On a brass hand telescope, a sliding sunshade needs a fixed edge on the barrel to stop it when it is pushed back, and the bare strip of barrel behind that edge needs a neat cover. Taking the small step on the barrel as zero, the barrel is 35 mm across ahead of it and 34.4 mm behind it, a leather grip begins at 12 mm, and the shade's guide ring arrives at zero with a flat face from 35.6 to 38.4 mm across. The stop takes a push of 50 N towards the grip, the outside is handled outdoors and should stay within 39 mm, and 1,500 are needed a year.

A plain ring does both jobs. It is 12 mm long, so it fills the strip from the step to the grip, and 36.4 mm across. The guide ring therefore lands on a band from 35.6 to 36.4 mm, about 45 mm², and 50 N gives 1.1 MPa.

The push drives the sleeve away from the step, so the joint to the barrel has to hold it. The bore is 34.5 mm, which leaves 0.05 mm all round for soft solder. Over 12 mm of length the solder sees only 0.04 MPa. The step sets the position during soldering, since the 34.5 mm bore cannot pass the 35 mm diameter.

I turn it from thick C360 brass tube. The wall is 0.95 mm, and the ring is bronzed after soldering.

CAD program (OpenSCAD, mm):

```openscad
// Barrel sleeve.

$fn = 192;

GAP = 0.1;  // on the diameter, for solder
SHADE_TOP = 63;
GUIDE_T = 2;
BARREL_REAR_D = 34.4;  // the sleeve is soldered against the step
SLEEVE_D = 36.4;
GRIP_Z = 77;
GUIDE_TOP = SHADE_TOP + GUIDE_T;

module sleeve() {
    linear_extrude(GRIP_Z - GUIDE_TOP)
        difference() {
            circle(d = SLEEVE_D);
            circle(d = BARREL_REAR_D + GAP);
        }
}

sleeve();
```
